We need the bottom and two opposite walls of a generator's diesel tank, 300 a year; two end plates, a lid and two baffles complete it. The tank must take 95 litres, about 800 N of fuel, and pass a leak test at 0.3 bar. It hangs between two bearers 662 mm apart, whose tops are 62 mm above its underside and carry feet on the two walls. It is lowered through an opening 840 mm wide, at right angles to that gap, and may stand 230 mm high with its lid. The baffles run from wall to wall, 135 mm either side of the middle, and tie the bottom to the lid. The tank rides on a road trailer, in a tray where water may collect; with the bearers at that height, its underside touches the tray's floor.

A leak at a bottom edge could empty the whole tank, so I want few seams there. One S235 sheet, cut by laser and folded up twice, makes the bottom and both walls and leaves only two outer seams along the bottom, at the end plates.

The shell is 660 mm across the folds, which leaves 1 mm to each bearer, 800 mm long and 200 mm high. With the end plates set inside it, it holds 654.7 x 794.7 x 197.3 mm = 102.7 litres, room for 95 and some air. The folds have a 3 mm inside radius.

The leak test sets the gauge. The bottom spans 270 mm between baffles, and at 0.03 N/mm² a strip 1 mm wide bends with 0.03 x 270² / 12 = 182 N mm. In 2.66 mm sheet that is 182 / 1.18 = 155 MPa, below the 235 MPa yield. In 1.9 mm sheet it would be 303 MPa, and the bottom would stay bulged.

The steel is painted, but with feet 62 mm up the walls the tank would have no gap under it: water would stay trapped there, the road would rub the paint through, and the bottom could rust until it leaked. So I ask the feet's designer to have them welded on 10 mm lower, 52 mm above the underside, which hangs the tank 62 - 52 = 10 mm clear. With its 2.66 mm lid it then reaches 10 + 200 + 2.66 = 212.7 mm above the tray's floor, still within the 230 mm. The battery tray's rest on the lid must be 10 mm shorter, which I ask of its designer. The shell suits the lower feet: its walls are flat from 5.7 mm up, where the folds end.

The model, in OpenSCAD:

```openscad
// Tank shell.

$fn = 96;

BASE_T = 2.66;
BEND_R = 3;
TANK_L = 660;
TANK_W = 800;
TANK_H = 200;
TANK_T = BASE_T;
eps = 0.01;

// A rectangle standing on y = 0, with its two lower corners rounded.
module trough(w, h, r) {
    hull() {
        for (x = [-w / 2 + r, w / 2 - r])
            translate([x, r]) circle(r);
        translate([-w / 2, r]) square([w, h - r]);
    }
}

// The section of folded sheet; r is the bends' inside radius.
module strip(w, h, t, r) {
    difference() {
        trough(w, h, r + t);
        translate([0, t]) trough(w - 2 * t, h - t + eps, r);
    }
}

rotate([90, 0, 0])
    linear_extrude(TANK_W, center = true)
        strip(TANK_L, TANK_H, TANK_T, BEND_R);
```
